Behind the 2 mm stainless front frame of a nitrogen cabinet, each door hinge needs something to screw into. The frame has 6 mm holes there, and no gas may escape through them.

Datum: the line through a hinge's two holes, on the frame's back face. The holes are 88 mm apart. The hinge base in front is 5 mm thick and 24 mm wide, held by M5 × 14 screws. The cabinet's side wall is 13.8 mm outboard of the line, and a shelf upright is 31.5 mm inboard. There is 58 mm of depth.

The worst load is a 150 N yank on the handle of a door that already stands against its hinges' stops, 586 mm from the hinge pin. It twists each of the door's two hinges with 150 × 586 / 2 = 44 N·m about the line of holes.

Nobody can reach behind the frame later. Yearly need: 1,200.

Two blind threads in one solid block hold the hinge and close the frame's holes together. The block is 304 bar, 20 × 15 mm, sawn to 112 mm, drilled and tapped, then welded to the frame all round.

A 14 mm screw passes 5 mm of hinge and 2 mm of frame, so 7 mm enters the block. The M5 thread is 10 mm deep, which leaves 3 mm before the screw could bottom. The drilling goes to 12 mm to give the tap room, and 3 mm of solid metal remains behind it.

At 20 mm wide, the block leaves 7 mm beside each 6 mm frame hole for a sound weld, and clears the side wall by 3.8 mm. It runs 12 mm past each hole's centre.

Strength is not the limit. The 44 N·m pries about the hinge base's edge, 12 mm from the screws, with 44,000 / 12 = 3,670 N, or 1,830 N a screw. Counting half the thread's surface, that is 1,830 / 55 = 33 MPa.

The part in build123d (millimetres):

```python
"""Hinge block."""

from build123d import *

HINGE_PITCH = 88
BACKING_W = 20
BLOCK_T, BLOCK_END, BLIND_TAP, BLIND_DRILL = 15, 12, 10, 12  # blind M5 holes keep the frame gas-tight
UNDER = (Align.CENTER, Align.CENTER, Align.MAX)


def pair(pitch):
    return -pitch / 2, pitch / 2


holes = pair(HINGE_PITCH)

with BuildPart() as part:
    Box(BACKING_W, 2 * (max(holes) + BLOCK_END), BLOCK_T, align=UNDER)
    with Locations([(0, y) for y in holes]):
        CounterBoreHole(2.1, 2.5, BLIND_TAP, BLIND_DRILL)

result = part.part
```
